Two racks, pushed by air from opposite sides, swing a table through this hollow shaft. Heights are from its foot.

- Racks: module 1, 20°, datum lines 9.6 mm from the axis, tooth tips between heights 9 and 22. 29.85 mm of rack travel must give 190°.
- One tooth may see 910 N in a knock.
- Lower bearing: bore 15, from 0 to 5 mm. It must carry no thrust.
- Upper bearing: inner ring 35 x 7, outside 38.8, underside at 34.5 mm. The shaft must support it from below against a 200 N pull on the table.
- Table: a 28 H7 bore from height 35 up, seating at 42 mm. Six M5 screws at radius 10 reach 6 mm down; a 3 mm dowel at radius 11, midway between two screws and in line with the middle of a tooth gap, sets the angle.
- Housing: 24.6 mm clear up to height 31, then 43 mm.
- Users' tubes need at least 10 mm through the middle.
- Quantity: 2,000 a year.

The travel fixes the gear: 29.85 mm over 3.316 rad is a 9 mm pitch radius, so 18 teeth. The racks' datum lines lie at 9.6 mm, which calls for a profile shift of +0.6. That thickens the teeth and leaves a 2.35 mm rim round a 12 mm bore.

For 910 N on one tooth I use 42CrMo4, turned and bored, with the teeth induction hardened and the journal and head ground. The teeth run from 5.3 to 21 mm, and about 12 mm of that carries load.

A 38 mm flange, 3 mm thick and tapering to 1.5 at its rim, supports the upper bearing's inner ring. It stands above the teeth, so a large hob would hit it. A 16.4 mm neck gives a gear shaper's cutter room to run out.

The 14.99 mm foot slides in the lower bearing, and the teeth start 0.3 mm above it, so no thrust gets there. The head is 27.97 mm, to pilot the table, with M5 threads 7.2 mm deep.

CAD program (CadQuery, mm):

```python
"""Pinion."""

import math
import cadquery as cq

M5 = (5, 0.8, 4.2, 5.6)
DRILL_POINT, FLAT = 140, 180
EDGE, LEAD_IN = 0.3, 0.5  # broken edges; chamfers of seats and spigots
BASE_RECESS_DEPTH = 3
LOWER_BEARING = (15, 24, 5, 17.9)  # 6802-ZZ
UPPER_BEARING_Z, LOWER_BEARING_Z = 37.5, BASE_RECESS_DEPTH
FLOAT = 0.3  # the pinion's foot slides in the lower bearing, which takes no thrust
TABLE_TOP = 59
THROUGH_D = 12
TABLE_SCREWS = 6
TABLE_SCREW_R = 10
PILOT_D = 28
PILOT_DEPTH = 14
DOWEL_D = 3
DOWEL_R = 11
DOWEL_ANGLE = 90
MODULE, TEETH, PRESSURE_ANGLE, BACKLASH = 1, 18, 20, 0.04  # backlash of pinion and rack each
PITCH_R = MODULE * TEETH / 2
PROFILE_SHIFT = 0.6  # thickens the teeth, and the rim round the through bore to 2.35
DATUM_R = PITCH_R + PROFILE_SHIFT * MODULE
TIP_R, ROOT_R, ROOT_FILLET = DATUM_R + MODULE, DATUM_R - 1.25 * MODULE, 0.3 * MODULE
JOURNAL_D = LOWER_BEARING[0] - 0.01  # g6
TEETH_FROM, TEETH_TO, TEETH_LEAD = LOWER_BEARING[2] + FLOAT, 21, 1.8  # 12 of face carries
NECK_D, NECK_FILLET = 16.4, 1  # the gear shaper's cutter runs out here
HEAD_Z, PINION_LENGTH = UPPER_BEARING_Z - LOWER_BEARING_Z, TABLE_TOP - PILOT_DEPTH - LOWER_BEARING_Z
FLANGE_D, FLANGE_FLAT_D, FLANGE_THICKNESS, FLANGE_RIM = 38, 27, 3, 1.5  # under the upper bearing's inner ring; it holds the table against a pull
FLANGE_Z = HEAD_Z - FLANGE_THICKNESS
HEAD_D, HEAD_FILLET, HEAD_THREAD_DEPTH, HEAD_DRILL_DEPTH = PILOT_D - 0.03, 0.6, 7.2, 8.4
DOWEL_SEAT_D = DOWEL_D - 0.02
DOWEL_DEPTH = 4.5
DOWEL_DRILL_D = 2.8
DOWEL_DRILL_DEPTH = 5.5


def polar(radius, angle):
    return radius * math.cos(math.radians(angle)), radius * math.sin(math.radians(angle))


def point_length(d, angle=DRILL_POINT):
    return d / 2 * math.tan(math.radians(90 - angle / 2))


def turned(*outline):
    """A solid of revolution about Z from its outline as (diameter, z)."""
    points = [(d / 2, z) for d, z in dict.fromkeys(outline)]
    return cq.Workplane("XZ").polyline(points).close().revolve(360, (0, 0, 0), (0, 1, 0))


def sink(*steps):
    """The body of a stepped hole, given as (diameter, depth) from its mouth at the origin."""
    return turned((0, 0), *[(d, -depth) for d, depth in steps], (0, -steps[-1][1]))


def drilled_hole(d, depth, point=DRILL_POINT):
    return sink((d, 0), (d, depth), (0, depth + point_length(d, point)))


def chamfered_hole(d, depth, lead=EDGE):
    return sink((d + 2 * lead, 0), (d, lead), (d, depth))


def tapped_hole(thread, depth, drilled, point=DRILL_POINT, countersink=90):
    d, _, core, mouth = thread
    return sink((mouth, 0), (d, point_length(mouth - d, countersink)), (d, depth), (core, depth), (core, drilled), (0, drilled + point_length(core, point)))


def tooth_gap():
    """The gap between two involute teeth of the pinion, about the x axis."""
    alpha = math.radians(PRESSURE_ANGLE)
    base_r, out_r = PITCH_R * math.cos(alpha), TIP_R + 0.2
    at_base = (math.pi * MODULE / 2 - 2 * PROFILE_SHIFT * MODULE * math.tan(alpha) + BACKLASH) / (2 * PITCH_R) - (math.tan(alpha) - alpha)
    first = (PITCH_R * math.sin(alpha) - (1 - PROFILE_SHIFT) * MODULE / math.sin(alpha)) / base_r  # where the rack's tip leaves the flank
    last = math.sqrt((out_r / base_r) ** 2 - 1)
    rolls = [first + k / 6 * (last - first) for k in range(7)]
    flank = [polar(base_r * math.hypot(1, t), math.degrees(at_base + t - math.atan(t))) for t in rolls]
    root = polar(ROOT_R, math.degrees(at_base - first / 2 * (base_r * math.hypot(1, first) / ROOT_R - 1)))
    other_flank = [(x, -y) for x, y in flank]
    other_root = (root[0], -root[1])
    return (
        cq.Sketch()
        .segment(root, flank[0])
        .spline(flank)
        .segment(flank[-1], other_flank[-1])
        .spline(other_flank)
        .segment(other_flank[0], other_root)
        .arc(other_root, (ROOT_R, 0), root)
        .assemble()
        .vertices("<X")
        .fillet(ROOT_FILLET)
    )


pinion = turned(
    (THROUGH_D + 2 * EDGE, 0), (JOURNAL_D - 2 * LEAD_IN, 0), (JOURNAL_D, LEAD_IN), (JOURNAL_D, TEETH_FROM), (2 * (TIP_R - TEETH_LEAD), TEETH_FROM),
    (2 * TIP_R, TEETH_FROM + TEETH_LEAD), (2 * TIP_R, TEETH_TO), (NECK_D, TEETH_TO), (NECK_D, FLANGE_Z),
    (FLANGE_FLAT_D, FLANGE_Z), (FLANGE_D, HEAD_Z - FLANGE_RIM), (FLANGE_D, HEAD_Z - EDGE), (FLANGE_D - 2 * EDGE, HEAD_Z),
    (HEAD_D, HEAD_Z), (HEAD_D, PINION_LENGTH - LEAD_IN), (HEAD_D - 2 * LEAD_IN, PINION_LENGTH),
    (THROUGH_D + 2 * EDGE, PINION_LENGTH), (THROUGH_D, PINION_LENGTH - EDGE), (THROUGH_D, EDGE),
)
for z, d, radius in ((FLANGE_Z, NECK_D, NECK_FILLET), (HEAD_Z, HEAD_D, HEAD_FILLET)):
    pinion = (
        pinion.edges("%CIRCLE")
        .filter(lambda e: abs(e.Center().z - z) < 1e-3 and abs(e.radius() - d / 2) < 1e-3)
        .fillet(radius)
    )

gap = cq.Workplane("XY").placeSketch(tooth_gap()).extrude(TEETH_TO - TEETH_FROM)
gaps = (
    cq.Workplane("XY", origin=(0, 0, TEETH_FROM))
    .polarArray(PITCH_R, 180 / TEETH, 360, TEETH)
    .eachpoint(gap.translate((-PITCH_R, 0, 0)).val(), True)
)
pinion = pinion.cut(gaps)

screw_holes = (
    cq.Workplane("XY", origin=(0, 0, PINION_LENGTH))
    .polarArray(TABLE_SCREW_R, 0, 360, TABLE_SCREWS)
    .eachpoint(tapped_hole(M5, HEAD_THREAD_DEPTH, HEAD_DRILL_DEPTH, FLAT).val(), True)
)
pinion = pinion.cut(screw_holes)

dowel_at = (*polar(DOWEL_R, DOWEL_ANGLE), PINION_LENGTH)
pinion = pinion.cut(chamfered_hole(DOWEL_SEAT_D, DOWEL_DEPTH).translate(dowel_at))
pinion = pinion.cut(drilled_hole(DOWEL_DRILL_D, DOWEL_DRILL_DEPTH).translate(dowel_at))

result = pinion
```
